Under each arm of a toy drone sits a lamp that the pilot should see from below and from the side in a dim room. We need the window that holds the lamp and closes the arm.

With z = 0 on the arm's underside and z up into the arm:
- Opening: a slot with round ends, 17 × 6.4 mm, through a 0.9 mm ABS wall.
- Lamp: 3 mm LED, pointing down, 5.2 mm long including a flange 3.8 across and 1 thick at its top. The flange's underside sits at z 2.8.
- Inside the arm: 10 mm free each way along it from the slot's middle.

It goes in from inside the arm and is glued; the lamp is then glued into it. Expect knocks from below. 400,000 a year.

To be seen from the side, the light has to leave below the arm, so the lens is a small clear boat that stands 2.8 mm out of the slot. I mould it in polycarbonate, which is clear and takes knocks.

Its body is 16.8 × 6.2 mm, 0.1 mm clear of the slot all round. A flange overlaps the slot by 0.9 mm inside the arm. It gives the glue a seat all round. A knock from below pushes the lens off that seat, so the glue has to hold it. At 18.8 mm overall it fits the free length.

The boat is hollow with walls of about 1.2 mm, so it cools fairly evenly and stays clear. A round post in the middle rises to z 2.8 and carries the lamp's flange. It merges with the long sides. Below the boat's own flange these are 1.55 mm thick at the middle of the bore, and about 1.8 mm where the post's wall runs into them. Those four places cool last and may sink a little, which doesn't hide the light. Its 3.1 mm bore goes down to the floor and leaves 0.2 mm under the lamp's tip. The lower edges are rounded by 2 mm.

The model, in FreeCAD:

```python
"""Lens. A clear boat under the arm, glued by its flange, with a seat for a T-1 lamp; z = 0 on the belly"""

import math
import FreeCAD as App
import Part
from FreeCAD import Vector

WALL = 0.9
DRAFT = 1
LENS_L = 17
LENS_W = 6.4
LENS_OUT = 2.8
LENS_FLANGE = 0.9
LENS_WALL = 1.2
LENS_PLAY = 0.2
LED_D = 3
LED_SEAT = 2.8


def tan(degrees):
    return math.tan(math.radians(degrees))


def post(d, start, end, draft=DRAFT):
    """A round post or core pin about z, of diameter d at its end and wider by its draft at its start."""
    wide = d / 2 + abs(end - start) * tan(draft)
    return Part.makeCone(wide, d / 2, end - start, Vector(0, 0, start))


def slot(length, width, start, end, draft=0):
    """A slot along x, of full size at height start and narrower by its draft at height end."""
    x = (length - width) / 2
    narrow = width / 2 - abs(end - start) * tan(draft)
    (z1, r1), (z2, r2) = sorted([(start, width / 2), (end, narrow)])
    section = Part.Face(Part.makePolygon([
        Vector(-x, -r1, z1), Vector(-x, r1, z1),
        Vector(-x, r2, z2), Vector(-x, -r2, z2), Vector(-x, -r1, z1),
    ]))
    middle = section.extrude(Vector(2 * x, 0, 0))
    half = Part.Face(Part.makePolygon([
        Vector(x, 0, z1), Vector(x, 0, z2),
        Vector(x, -r2, z2), Vector(x, -r1, z1), Vector(x, 0, z1),
    ]))
    right = half.revolve(Vector(x, 0, 0), Vector(0, 0, 1), 180)
    left = right.rotated(Vector(0, 0, 0), Vector(0, 0, 1), 180)
    return middle.multiFuse([right, left]).removeSplitter()


p = slot(LENS_L - LENS_PLAY, LENS_W - LENS_PLAY, 0, WALL)
p = p.fuse(slot(LENS_L - LENS_PLAY, LENS_W - LENS_PLAY, 0, -LENS_OUT, 3)).removeSplitter()
p = p.makeFillet(2, [e for e in p.Edges if e.CenterOfMass.z < -LENS_OUT + 0.01])
p = p.fuse(slot(LENS_L + 2 * LENS_FLANGE, LENS_W + 2 * LENS_FLANGE, WALL, WALL + LENS_WALL)).removeSplitter()
floor = LENS_WALL - LENS_OUT
p = p.cut(slot(LENS_L - 2 * LENS_WALL, LENS_W - 2 * LENS_WALL, WALL + LENS_WALL, floor, 2))
p = p.makeFillet(0.8, [e for e in p.Edges if abs(e.CenterOfMass.z - floor) < 0.01])
p = p.fuse(post(LED_D + 2 * LENS_WALL, floor - 0.1, LED_SEAT)).removeSplitter()
p = p.cut(Part.makeCylinder(LED_D / 2 + 0.05, LED_SEAT - floor, Vector(0, 0, floor)))

result = p.removeSplitter()
Part.show(result)
```
